An air hammer's throttle has to open under a light finger, against 6.3 bar, and shut itself. The trigger pin comes from the side, and a valve lifted straight off its seat would need too much force.

Datum: the lower face of a brass seat, on the valve's axis; heights go up, with the flow. The seat's hole is a cone from 9.3 mm at the face to 6.5 mm at 1.4, then plain, then flared to 8.5 mm at its top, 5 mm up. Below it is a 14 mm bore at line pressure. A spring there, 9.5 mm outside and 7.9 mm inside, pushes up with 4 N. An O-ring, 5 × 1.5 mm, makes the seal.

The pin has a flat end, 7 mm across. Its axis crosses the valve's at 16.6 mm, 23° off square, pushing slightly downwards. At rest its end is 2.1 mm short of the valve's axis, and it moves 5 mm. Aim for under 15 N at the pin. 20,000 a year.

If the valve tips instead of lifting, the stem becomes a lever. A flat head, 12.6 mm across, rests on the seat and tips about its own edge. Air and spring press with about 32 N, 6.3 mm from that edge. The pin pushes with a lever of 17.7 mm, so it needs 11 N.

The head leaves 0.7 mm all round in the 14 mm bore, so it stays near the middle yet can tilt. The pin's travel tips it by about 14°.

The stem is 3 mm thick and 18 mm long, thin enough to swing in the 6.5 mm hole. Its ball end slides on the pin's flat face. Bending at the stem's root is about 11 N × 13 mm / 2.65 mm³ = 54 MPa.

A 5 mm neck above the head carries the O-ring, and a 6 mm lip keeps it there. Below, a tapered tail, 7.4 mm at its root, centres the spring. The valve is turned from 16MnCr5, case hardened against wear at tip and edge, and blackened.

The model, in FreeCAD:

```python
"""Throttle valve. The origin lies in the face of the head that carries the O-ring."""

import math

import FreeCAD as App
import Part
from FreeCAD import Vector

HEAD_D = 12.6
HEAD_L = 1.5
TAIL_D = 7.4
TAIL_L = 2.5
STEM_D, STEM_L, STEM_NECK_D, STEM_NECK_L, STEM_LIP_D, STEM_LIP_L = 3, 18, 5, 1.6, 6, 0.4

lip, tip = STEM_NECK_L + STEM_LIP_L, STEM_L - STEM_D / 2

outline = Part.makePolygon([
    Vector(0, 0, STEM_L),
    Vector(0, 0, -HEAD_L - TAIL_L),
    Vector((TAIL_D - 1.6) / 2, 0, -HEAD_L - TAIL_L),
    Vector(TAIL_D / 2, 0, -HEAD_L),
    Vector(HEAD_D / 2, 0, -HEAD_L),
    Vector(HEAD_D / 2, 0, 0),
    Vector(STEM_NECK_D / 2, 0, 0),
    Vector(STEM_NECK_D / 2, 0, STEM_NECK_L),
    Vector(STEM_LIP_D / 2, 0, STEM_NECK_L),
    Vector(STEM_LIP_D / 2, 0, lip),
    Vector(STEM_D / 2, 0, lip + (STEM_LIP_D - STEM_D) / 2),
    Vector(STEM_D / 2, 0, tip),
])
mid = STEM_D / 2 * math.sqrt(0.5)
dome = Part.Arc(
    Vector(STEM_D / 2, 0, tip),
    Vector(mid, 0, tip + mid),
    Vector(0, 0, STEM_L),
).toShape()

profile = Part.Face(Part.Wire(outline.Edges + [dome]))
result = profile.revolve(Vector(0, 0, 0), Vector(0, 0, 1), 360)
Part.show(result)
```
